- Job: covers the bath of an ultrasonic cleaner. The user watches the work through it, lifts it with one wet finger, and it must stay open unaided.
- Datum: hinge axis.
- Rim: flat, 10 mm below the axis, 142 mm wide, reaching 176 mm forward. The bath's mouth in it is 134 mm wide, from 5.5 to 164.5 mm forward.
- Hinge: two lugs, 10 mm wide and rounded to 4.5 mm about the axis, with 37 mm between them; a 5 mm pin reaches 4.9 mm inward from each.
- Stop on the case: 26 mm wide, its upright rear face 3.9 mm forward of the axis, its top 7 mm below.
- Headroom: 53 mm above the rim.
- Loads: 100 N down on the crown when shut; 25 N backward at the front edge when open.
- Warm water, detergent, drips.
- 60,000 a year.

Seeing through it and taking a leaning hand both point to polycarbonate, injection moulded and tinted. The dome is 2 mm thick and rests on the rim, so the 100 N bypasses the hinge. Its front tab stands about 6 mm beyond the rim for a finger.

At 105° the lid's weight lies behind the axis. A heel 9.3 mm long then meets the stop, 8.6 mm below the axis. With the tab 182 mm away, 25 N becomes 530 N there. Two cheeks 4 mm thick run under the pin holes to the heel's tip, one each side of the stop, and leave 3.9 mm under the holes. The wall grows by 1.3 mm toward the hinge to carry the same moment.

The knuckle is 36 mm wide, for 0.5 mm of play a side, with 5.3 mm pin holes. It is open below, so only those holes need slides.

The model, in OpenSCAD:

```openscad
// Lid, shut. The hinge axis runs along x at y = 86.5, z = 112; the front faces -y.

$fn = 96;

DRAFT = 1;
RIM = 102;
CROWN_Y = [-94, -75, -40, 0, 45, 80, 94];
FLANKS = [[94.5, 124.5, 144, 145, 141.5, 133, 92.5], 54.5];  // heights, axis
BAND = [[93.5, 121, 145.5, 143, 139.5, 133, 85], 20.5];
BAND_EDGE = [[28, -95], [36, 0], [38, 90]];
BAND_STEP = 0.4;
LID_T = 2;
TAB_Y = -87.5;
TAB = [12, 8];
LID_SWELL = 1.3;  // the wall thickens inward toward the hinge, to bear a push against the stop
HINGE_Y = 86.5;
HINGE_Z = 112;
HINGE_R = 4.5;
KNUCKLE = 36;
PIN_D = 5;
PIN_PLAY = 0.3;
CHEEK = 4;
HEEL_L = 9.3;
HEEL_DROP = 1.5;
CHEEK_DROP = 8;  // the cheeks run on under the pins and brace the heel, each side of the stop

LID_END = HINGE_Y - HINGE_R - 0.7;
bore_r = HINGE_R - LID_T;

function lean(height, angle = DRAFT) = height * tan(angle);

function bezier(p, t) =
    len(p) == 1 ? p[0]
    : bezier([for (i = [0 : len(p) - 2]) p[i] * (1 - t) + p[i + 1] * t], t);

// [length, t] pairs along a Bezier curve
function bezier_lengths(p, n = 200) =
    [for (i = 0, s = 0; i <= n;
          i = i + 1, s = s + norm(bezier(p, i / n) - bezier(p, (i - 1) / n))) [s, i / n]];

// slope at the first of four points, on the cubic through them
function end_slope(p, u) =
    let (
        d01 = (p[1] - p[0]) / (u[1] - u[0]),
        d12 = (p[2] - p[1]) / (u[2] - u[1]),
        d23 = (p[3] - p[2]) / (u[3] - u[2]),
        d012 = (d12 - d01) / (u[2] - u[0]),
        d123 = (d23 - d12) / (u[3] - u[1]),
        d0123 = (d123 - d012) / (u[3] - u[0])
    )
    d01 + d012 * (u[0] - u[1]) + d0123 * (u[0] - u[1]) * (u[0] - u[2]);

// evens out the curvature at the inner points; the end slopes stay
function relax(d, h, m, rounds = 30) =
    rounds == 0 ? m
    : relax(d, h, [
          for (i = [0 : len(m) - 1])
              i == 0 || i == len(m) - 1 ? m[i]
              : (3 * (d[i - 1] / h[i - 1] + d[i] / h[i]) - m[i - 1] / h[i - 1] - m[i + 1] / h[i])
                / (2 / h[i - 1] + 2 / h[i])
      ], rounds - 1);

// a smooth cubic curve through the points p
function spline(p, steps = 6) =
    let (
        n = len(p) - 1,
        u = [for (i = 0, s = 0; i <= n;
                  i = i + 1, s = s + (i <= n ? norm(p[i] - p[i - 1]) : 0)) s],
        h = [for (i = [0 : n - 1]) u[i + 1] - u[i]],
        d = [for (i = [0 : n - 1]) (p[i + 1] - p[i]) / h[i]],
        first = end_slope([for (i = [0 : 3]) p[i]], [for (i = [0 : 3]) u[i]]),
        last = end_slope([for (i = [0 : 3]) p[n - i]], [for (i = [0 : 3]) u[n - i]]),
        m = relax(d, h, [for (i = [0 : n]) i == 0 ? first : i == n ? last : (d[i - 1] + d[i]) / 2])
    )
    [
        for (i = [0 : n - 1], j = [0 : steps - 1])
            let (t = j / steps, s = 1 - t)
            p[i] * (1 + 2 * t) * s * s + p[i + 1] * t * t * (3 - 2 * t)
            + h[i] * (m[i] * t * s * s - m[i + 1] * t * t * s),
        p[n]
    ];

// the arc from a through b to c
function arc(a, b, c, steps = 24) =
    let (
        u = b - a,
        v = c - a,
        centre = a + [v.y * (u * u) - u.y * (v * v), u.x * (v * v) - v.x * (u * u)] / (2 * cross(u, v)),
        r = norm(a - centre),
        from = atan2(a.y - centre.y, a.x - centre.x),
        to = atan2(c.y - centre.y, c.x - centre.x)
    )
    [for (i = [0 : steps])
        let (angle = from + (to - from) * i / steps)
        centre + r * [cos(angle), sin(angle)]];

// A drafted block that stands on x, y, z.
module block(x, y, z, size, height, taper = DRAFT) {
    shrink = 2 * lean(height, taper);
    translate([x, y, z])
        linear_extrude(height, scale = [1 - shrink / size.x, 1 - shrink / size.y])
            square(size, center = true);
}

module pin_hole(d, x0, x1) {
    translate([x0, HINGE_Y, HINGE_Z])
        rotate([0, 90, 0])
            cylinder(d = d, h = x1 - x0);
}

// the upper half of a barrel that lies along y
module barrel(crown, inset = 0, swell = 0) {
    heights = crown[0];
    axis = crown[1];
    curve = [for (i = [0 : len(CROWN_Y) - 1]) [CROWN_Y[i], heights[i] - axis]];
    hodograph = [for (i = [0 : len(curve) - 2]) curve[i + 1] - curve[i]];
    lengths = bezier_lengths(curve);
    total = lengths[len(lengths) - 1][0];
    // the swell grows from the top to the rear
    insets = [for (k = [0 : 16]) inset + swell * min(max(k - 8, 0) / 5, 1)];
    points = [
        for (k = [0 : 16])
            let (
                t = lookup(total * k / 16, lengths),
                direction = bezier(hodograph, t),
                tangent = direction / norm(direction)
            )
            bezier(curve, t) + [tangent.y, -tangent.x] * insets[k]
    ];
    a = points[0];
    b = points[16];
    translate([0, 0, axis])
        rotate([90, 0, 0])
            rotate_extrude(angle = 180, $fn = 240)
                polygon(concat(
                    [for (p = spline(points)) [p.y, -p.x]],
                    [[0, -b.x], [0, -a.x]]
                ));
}

module dome(inset, swell = 0) {
    intersection() {
        barrel(FLANKS, inset);
        barrel(BAND, inset + BAND_STEP, swell);
        translate([-100, -100, RIM - 2])
            cube([200, 200, 50]);
    }
}

module band() {
    edge = arc(BAND_EDGE[0], BAND_EDGE[1], BAND_EDGE[2]);
    n = len(edge) - 1;
    intersection() {
        translate([0, 0, RIM - 1])
            linear_extrude(50)
                polygon(concat(edge, [for (i = [0 : n]) [-edge[n - i].x, edge[n - i].y]]));
        barrel(BAND);
    }
}

// an oval thumb pad that runs out as a lip
module tab() {
    intersection() {
        translate([0, TAB_Y, RIM - 1])
            linear_extrude(20)
                scale(TAB)
                    circle(1);
        union() {
            barrel(BAND, -0.8);
            translate([-20, TAB_Y - 20, 0])
                cube([40, 40, RIM + LID_T]);
        }
    }
}

// extrudes a side view, drawn about the hinge axis, along x
module hinge() {
    translate([-KNUCKLE, HINGE_Y, HINGE_Z])
        rotate([90, 0, 90])
            linear_extrude(2 * KNUCKLE)
                children();
}

module knuckle() {
    intersection() {
        hinge() {
            circle(HINGE_R);
            // the neck and its cheeks
            polygon([[0, LID_T], [-16, LID_T], [-16, -CHEEK_DROP], [0, -CHEEK_DROP], [HEEL_L, -HEEL_DROP]]);
            // the heel
            polygon([[0, -HEEL_DROP], [HEEL_L, -HEEL_DROP], [HEEL_L, 0.3], [0, HINGE_R - 0.5]]);
        }
        block(0, HINGE_Y, RIM, [KNUCKLE + 2 * lean(HINGE_Z - RIM), 50], 20);
    }
}

// the knuckle is open below
module hollow() {
    intersection() {
        hinge() {
            circle(bore_r);
            polygon([[bore_r, 0], [-20, 0], [-20, -12], [10, -12], [10, -HEEL_DROP], [bore_r, -HEEL_DROP]]);
        }
        block(0, HINGE_Y, RIM - 2, [KNUCKLE - 2 * CHEEK + 2 * lean(12), 50], 20);
    }
}

module before_hinge() {
    translate([-100, -100, RIM - 2])
        cube([200, 100 + LID_END, 60]);
}

module above_rim() {
    translate([-100, -100, RIM])
        cube([200, 200, 60]);
}

module lid() {
    intersection() {
        difference() {
            union() {
                intersection() {
                    union() {
                        dome(0);
                        band();
                        tab();
                    }
                    before_hinge();
                }
                knuckle();
            }
            dome(LID_T, LID_SWELL);
            hollow();
            pin_hole(PIN_D + PIN_PLAY, -KNUCKLE, -KNUCKLE / 2 + CHEEK + 1);
            pin_hole(PIN_D + PIN_PLAY, KNUCKLE / 2 - CHEEK - 1, KNUCKLE);
        }
        above_rim();
    }
}

lid();
```
